Two of these, 600 a year, anchor the ends of a console's carrying strap to its 2.5 mm front wall. All positions run outward from the strap's middle: the wall has two holes for M4 screws from inside, at 111 mm and 14 mm above and below the strap's centre line, and is free out to 165 mm and 25 mm up and down. The strap's steel end is 18 mm wide and 0.8 thick, lies 5.6 mm off the wall and ends at 128 mm; a slot in it, 6.4 mm wide, runs from 107.8 to 120.2 mm, and the end must slide 6 mm inward when lifted and then be held against 140 N away from the wall and 300 N along it.

The block is a wedge with one section over its height, so I saw it from a 6063-T6 profile and mill only the back. It is symmetrical about the strap's centre line, and one piece fits both ends.

A pocket 19 mm wide and 6.7 deep houses the strap end, with 3 mm to spare behind it. A 6 mm peg is left standing in the pocket, in the slot. The strap lies close to the peg's root: 300 N x 0.7 mm bends it with only about 10 MPa. The peg reaches the wall, so the strap can't slip off.

The outward pull acts at the block's mouth, 14 mm from the screws, and tips the block on its far end. Over a length of 65 mm that gives 140 x 65 / 51 = 178 N, or 89 N a screw, which the M4 threads, cut 8 mm deep, carry easily. The face tapers from about 14 mm to 2.5, and six shallow grooves cross its thick end.

CAD program (OpenSCAD, mm):

```openscad
// Handle block. x runs outward from its mouth, 97 mm from the strap's middle; the wall is at y = 0 and the block stands toward -y.

$fn = 96;
eps = 0.01;

BLOCK_L = 65;
BLOCK_H = 39;
BLOCK_FLARE = 3;
BLOCK_T = 14.5;
RIBBED = 24;
STRIP_W = 18;
STRIP_T = 0.8;
STRIP_OFF = 5.6;
PEG_X = 14;
PEG_D = 6;
BLOCK_SCREW = 14;
BLOCK_POCKET = [12, 0, 44, STRIP_W + 1, 3.2, STRIP_OFF + STRIP_T + 0.3];
M4 = [4, 3.3, 8, 9.5];

// extrudes an x-z outline from the wall face to the given depth
module from_wall(depth) {
    translate([0, eps, 0])
        rotate([90, 0, 0])
            linear_extrude(depth + eps)
                children();
}

module holes(places, d, depth) {
    from_wall(depth)
        for (p = places)
            translate(p) circle(d = d);
}

module tapped(places, thread) {
    difference() {
        children();
        holes(places, thread[0], thread[2]);
        holes(places, thread[1], thread[3]);
    }
}

BLOCK_AT = [for (z = [-BLOCK_SCREW, BLOCK_SCREW]) [PEG_X, z]];

function face(x) = x / 8 - BLOCK_T;

module block_section() {
    ribs = [
        for (x = [3 : 4 : RIBBED - 1], d = [[-0.9, 0], [0, 0.7], [0.9, 0]])
            [x + d[0], face(x + d[0]) + d[1]]
    ];
    polygon([
        [BLOCK_L, 0], [0, 0], [0, 1 - BLOCK_T], [1, face(1)],
        each ribs,
        [RIBBED + 3, face(RIBBED + 3)], [BLOCK_L - 1.5, -4], [BLOCK_L, -2.5]
    ]);
}

wide = BLOCK_H / 2 + BLOCK_L * tan(BLOCK_FLARE);

module flare() {
    from_wall(BLOCK_T + eps)
        polygon([[0, -BLOCK_H / 2], [BLOCK_L, -wide], [BLOCK_L, wide], [0, BLOCK_H / 2]]);
}

// room for the strip round a peg
module pocket() {
    from_wall(BLOCK_POCKET[5])
        difference() {
            translate([BLOCK_POCKET[0], BLOCK_POCKET[1]])
                offset(r = BLOCK_POCKET[4])
                    offset(delta = -BLOCK_POCKET[4])
                        square([BLOCK_POCKET[2], BLOCK_POCKET[3]], center = true);
            translate([PEG_X, 0]) circle(d = PEG_D);
        }
}

module block() {
    tapped(BLOCK_AT, M4)
        difference() {
            intersection() {
                linear_extrude(2 * BLOCK_H, center = true) block_section();
                flare();
            }
            pocket();
        }
}

block();
```
